A chiller's condenser core hangs between two upright plates, and this one, on the left, ties it to a bulkhead in front and carries one side of a fan shroud behind, with under 10 N on it in all. Measured behind the case's front face and above the bench, twenty copper tubes pass through it alternately 49.2 and 70.8 mm back, rising in steps of 12.5 from 49.5 to 287 high, and are expanded in place to 8.15 mm; the fins lie from 38 to 82 back and 40.25 to 296.25 high and end 64 left of the centre line. The bulkhead's face is 34.5 back and the shroud's 104, both with holes for M4 screws 75.5 left, 78.25 and 258.25 high, and the shroud's lips, at 38.25 and 298.25 high, must slide past to the left; 600 a year, in room air.

Bulkhead and shroud are 69.5 mm apart, and the plate bridges them as a channel of 1.5 mm galvanised DX51D, punched and folded.

The tubes need no other fixing: they are expanded into twenty holes of 8.15 mm and grip the sheet. The web stands 65 mm left of centre, about 1 mm beyond the fins. It runs on 22 mm behind them to the shroud, so it also closes the side of the air path, and the fans can't draw air past the core on this side.

Both flanges turn outward, away from the air, and are 17 mm wide overall. Each has two tapped M4 collars, 2.8 mm deep. That gives four turns of thread where the bare sheet would give two, and no loose nut has to be held behind the flange.

The plate is 258 mm high, 1 mm more than the fins at each end. The shroud's lips are 260 mm apart and so pass it with 1 mm to spare.

CAD program (FreeCAD, mm):

```python
"""Left end plate."""

import math
import FreeCAD as App
import Part
from FreeCAD import Vector

PLATE = 1.5
FRONT_SEAM = 33
BULKHEAD_Y = FRONT_SEAM + PLATE
COLLAR_H = 1.3
TUBE_PITCH = 25
TUBES = 20
LOW_TUBE = 49.5
FIN_HOLE = 8.15
ROW_PITCH = TUBE_PITCH * math.cos(math.radians(30))
FIN = (44, 256)
CORE_HALF, CORE_Y, CORE_Z = 65, 60, LOW_TUBE + (TUBES - 1) * TUBE_PITCH / 4
SHROUD_Y = 104
SHROUD_HALF = 82
TUBE_HOLES = [((k % 2 - 0.5) * ROW_PITCH, (k - (TUBES - 1) / 2) * TUBE_PITCH / 2) for k in range(TUBES)]
RIGHT = Vector(1, 0, 0)
FRONT = Vector(0, -1, 0)
BACK = Vector(0, 1, 0)

CORE_FIX, SHROUD_FIX = [[Vector(-75.5, y, CORE_Z + dz) for dz in (-90, 90)] for y in (BULKHEAD_Y, SHROUD_Y)]


def block(inset, radius):
    """Block inside the end plate's outline, with its two upright edges at the core rounded."""
    x = -CORE_HALF - inset
    box = Part.makeBox(
        x + SHROUD_HALF,
        SHROUD_Y - BULKHEAD_Y - 2 * inset,
        FIN[1] + 2,
        Vector(-SHROUD_HALF, BULKHEAD_Y + inset, CORE_Z - FIN[1] / 2 - 1),
    )
    bends = [e for e in box.Edges if e.BoundBox.ZLength > FIN[1] and abs(e.CenterOfMass.x - x) < 0.001]
    return box.makeFillet(radius, bends)


def holes(shape, places, axis, d, depth=4):
    return shape.cut([Part.makeCylinder(d / 2, 2 * depth, p - axis * depth, axis) for p in places])


def collars(shape, places, axis, d):
    rims = [Part.makeCylinder((d + PLATE) / 2, PLATE + COLLAR_H, p, axis * -1) for p in places]
    return holes(shape.multiFuse(rims).removeSplitter(), places, axis, d)


part = block(0, 2 * PLATE).cut(block(PLATE, PLATE))
part = holes(part, [Vector(-CORE_HALF, CORE_Y + y, CORE_Z + z) for y, z in TUBE_HOLES], RIGHT, FIN_HOLE)
part = collars(part, CORE_FIX, FRONT, 4)
part = collars(part, SHROUD_FIX, BACK, 4)

result = part.removeSplitter()
Part.show(result)
```
